Job: carry a rear corner of a wardrobe, mostly hidden behind the front foot. Number: two in each, 4,000 a year.

All places are from the foot's upright axis:
- The floor board's underside is 111 mm above the ground.
- A 5 mm screw comes down on the axis, 34 mm below that underside.
- Two 8 mm dowels stand 20 mm out of the board, at (-11, -11) and (11, 11) mm.
- The wardrobe's side is 34 mm away, and the back panels are 39 mm behind.
- A cam fitting, 15 mm across and 70 mm in front, must stay within reach of a screwdriver.

Load: the full wardrobe weighs 145 kg, and on an uneven floor two feet may carry it all, so 711 N on this one. It may also be dragged across the room.

Hardly anyone sees this foot, so turning it would be wasted work. I saw it from planed square pine, 44 by 44 mm and 111 mm long, with the grain upright.

Pressure is no problem: 711 N / 1,936 mm² = 0.37 MPa. The section is there for the joint. It leaves 7 mm of wood outside each dowel hole, 12 mm to the wardrobe's side, and a free way to the cam.

The screw enters end grain, which grips poorly, so its pilot runs the full 34 mm, 3.5 mm wide. The two glued dowels take the sideways force when the wardrobe is dragged, and stop the foot from turning. Their holes are 8.1 mm wide and 21 mm deep. The upright edges are eased to 1.5 mm. A jig places all three holes.

CAD program (CadQuery, mm):

```python
"""Rear foot."""

import cadquery as cq

T = 16  # edge-glued pine boards
EASE = 1.5  # radius on their long edges
FLOOR_Z = 127  # upper face
FOOT_H = FLOOR_Z - T
BLOCK = 44
FOOT_DOWEL_OFF = (-11, 11)  # on a foot's diagonal, each side of the screw
FOOT_PILOT = (3.5, 34)
DOWEL_D, DOWEL_L, DOWEL_IN = 8, 30, 10  # DOWEL_IN goes into a board's face, the rest into an edge
GLUE_ROOM = 0.1  # on a dowel's hole
EDGE_HOLE = (DOWEL_D + GLUE_ROOM, DOWEL_L - DOWEL_IN + 1)

foot = (
    cq.Workplane("XY")
    .box(BLOCK, BLOCK, FOOT_H, centered=(True, True, False))
    .edges("|Z")
    .fillet(EASE)
    .faces(">Z")
    .workplane(origin=(0, 0, FOOT_H))
    .hole(*FOOT_PILOT)
    .pushPoints([(off, off) for off in FOOT_DOWEL_OFF])
    .hole(*EDGE_HOLE)
)

result = foot
```
